Two of these brackets hang each jaw of a carton gripper. Start from the corner where the level mounting face above meets the jaw's upright face. The mounting face takes four M5 screws in a 50 x 32 mm pattern, its middle 47 mm out from the jaw. The jaw has M6 threads in a pattern 60 mm wide and 30 high, its middle 65 mm down. On one jaw they stand over the carton, whose lid is 110 mm below the mounting face. Closing on a carton twists each bracket with 163 N m; on one jaw this opens the corner, on the other it closes it. That happens at every pick, for years. With four in each gripper, 1,600 are needed a year.

Extruded angle already has the right shape, so each piece is sawn off, drilled in a jig and anodised. The legs are 80 and 100 mm long, which covers both screw patterns and stays 10 mm above the carton.

Repeated bending in the corner decides the section. With 12 mm legs and a width of 100 mm, 163 N m gives 163,000 / 2,400 = 68 MPa. A sharp inside corner would multiply that where the opening grip pulls hardest, so the section has a 5 mm root radius. I estimate about 115 MPa at its surface, to be proven in a fatigue test.

The top holes are 5.5 mm and the face holes 6.6, plain clearance for the M5 and M6 screws. When the corner opens, the outer M5 screws, 72 mm from the heel, pull with about 1 kN each.

The part in build123d (millimetres):

```python
"""Angle."""

from typing import NamedTuple
from build123d import *

LEAD = 0.5  # lead-in chamfer
RUNOUT = 3  # pitches of drilled hole under a blind thread
PITCHES = {3: 0.5, 4: 0.7, 5: 0.8, 6: 1, 8: 1.25, 10: 1.5, 12: 1.75, 16: 2, 20: 2.5, 9.73: 0.907, 13.16: 1.337, 18: 1, 25: 1.5}  # coarse; then G1/8, G1/4, sensor and gland
CLEARANCE = {3: 3.4, 4: 4.5, 5: 5.5, 6: 6.6, 8: 9, 10: 11, 12: 13.5, 16: 17.5, 20: 22}
WAYS = {"+X": (1, 0, 0), "-X": (-1, 0, 0), "+Y": (0, 1, 0), "-Y": (0, -1, 0), "+Z": (0, 0, 1), "-Z": (0, 0, -1)}


def facing(way, x=0, y=0, z=0, across=None):
    """The plane through (x, y, z) that looks along way."""
    return Plane((x, y, z), x_dir=across or ((0, 1, 0) if "X" in way else (1, 0, 0)), z_dir=WAYS[way])


def corners(x, y):
    return ((x, y), (-x, y), (-x, -y), (x, -y))


class Boss(NamedTuple):
    """Milled away round a boss of diameter d, out to rim and from the plane up by height."""
    what: str
    plane: Plane
    d: float
    rim: float
    height: float


class Holes(NamedTuple):
    """Like holes that enter from the plane. kind: drilled, reamed, or tapped (d is then the thread).
    passage: how deep the tap drill goes on to open into a room. runout: how many pitches it goes past the tap in a blind hole."""
    what: str
    plane: Plane
    spots: tuple
    d: float
    depth: float
    kind: str = "drilled"
    through: bool = False
    passage: float = 0
    runout: float = RUNOUT

    def places(self, above=0):
        return [self.plane.location * Pos(x, y, above) for x, y in self.spots]


def clear(what, plane, spots, thread, depth):
    return Holes(what, plane, spots, CLEARANCE[thread], depth, "drilled", True)


def outline(plane, size):
    """A circle, a slot or a rounded rectangle about the plane's origin, or a list of corners."""
    if isinstance(size, list):
        return polygon(plane, size)
    with BuildSketch(plane) as sketch:
        if not isinstance(size, tuple):
            Circle(size / 2)
        elif size[1] == 2 * size[2]:
            SlotOverall(size[0], size[1])
        else:
            RectangleRounded(*size)
    return sketch.sketch


def cutters(f):
    """The solids that a feature takes away."""
    with BuildPart() as tool:
        if isinstance(f, Boss):
            rod(f.rim, 0, f.height, bore=f.d)
        elif isinstance(f, Holes):
            rod(f.d, -f.depth, 0)
            if f.kind == "tapped" and not f.through:
                rod(round(f.d - PITCHES[f.d], 1), -max(f.depth + f.runout * PITCHES[f.d], f.passage), 0)
        elif f.fit and isinstance(f.size, tuple):
            taper(Plane.XY, (-f.depth, f.size), (-LEAD, f.size), (0, (f.size[0] + 2 * LEAD, f.size[1] + 2 * LEAD, f.size[2] + LEAD)))
        elif f.fit:
            r = f.size / 2
            spin([(0, -f.depth), (r, -f.depth), (r, -LEAD), (r + LEAD, 0), (0, 0)])
        else:
            extrude(outline(Plane.XY.offset(-f.depth), f.size), f.depth + f.stock)
    return [place * tool.solid() for place in (f.places() if isinstance(f, Holes) else [f.plane.location])]


def machine(*features):
    """Cuts the features from the part that is being built."""
    add([solid for f in features for solid in cutters(f)], mode=Mode.SUBTRACT)


def polygon(plane, points):
    """A closed outline; a third number rounds that corner."""
    with BuildSketch(plane) as sketch:
        with BuildLine():
            Polyline(*[p[:2] for p in points], close=True)
        make_face()
        for x, y, radius in (p for p in points if len(p) == 3):
            fillet(sketch.vertices().sort_by_distance((x, y, 0))[0], radius)
    return sketch.sketch


def spin(points, about=Plane.XY, mode=Mode.ADD):
    """Revolves an outline of (radius, height) round the plane's normal."""
    section = polygon(Plane(about.origin, x_dir=about.x_dir, z_dir=-about.y_dir), points)
    revolve(section, Axis(about.origin, about.z_dir), mode=mode)


def rod(d, start, end, bore=0, mode=Mode.ADD):
    """A cylinder or tube along z."""
    spin([(bore / 2, start), (d / 2, start), (d / 2, end), (bore / 2, end)], mode=mode)


def taper(plane, *levels, mode=Mode.ADD):
    """A drafted block through (height, size) levels."""
    loft([outline(plane.offset(height), size) for height, size in levels], ruled=True, mode=mode)


ANGLE_LONG = 100
ANGLE_SHORT = 80
ANGLE_WALL = 12
ANGLE_WIDTH = 100
ANGLE_ROOT = 5  # the radius in the angle's corner, which every grip bends
ANGLE_SEAT, ANGLE_DROP, ANGLE_SPOTS = 47, 65, corners(30, 15)  # the middles of its two hole patterns, and the pattern on the jaw
CARRIAGE_SPOTS = corners(25, 16)
ANGLE_TOP_HOLES = clear("top screws", facing("-Z", ANGLE_SEAT, 0, -ANGLE_WALL), CARRIAGE_SPOTS, 5, ANGLE_WALL)
ANGLE_FACE_HOLES = clear("face screws", facing("+X", ANGLE_WALL, 0, -ANGLE_DROP), ANGLE_SPOTS, 6, ANGLE_WALL)

with BuildPart() as angle:
    with BuildSketch(Plane.XZ) as legs:
        Rectangle(ANGLE_SHORT, ANGLE_WALL, align=(Align.MIN, Align.MAX))
        Rectangle(ANGLE_WALL, ANGLE_LONG, align=(Align.MIN, Align.MAX))
        fillet(legs.vertices().sort_by_distance((ANGLE_WALL, -ANGLE_WALL, 0))[0], ANGLE_ROOT)
    extrude(amount=ANGLE_WIDTH / 2, both=True)
    machine(ANGLE_TOP_HOLES, ANGLE_FACE_HOLES)

result = angle.part
```
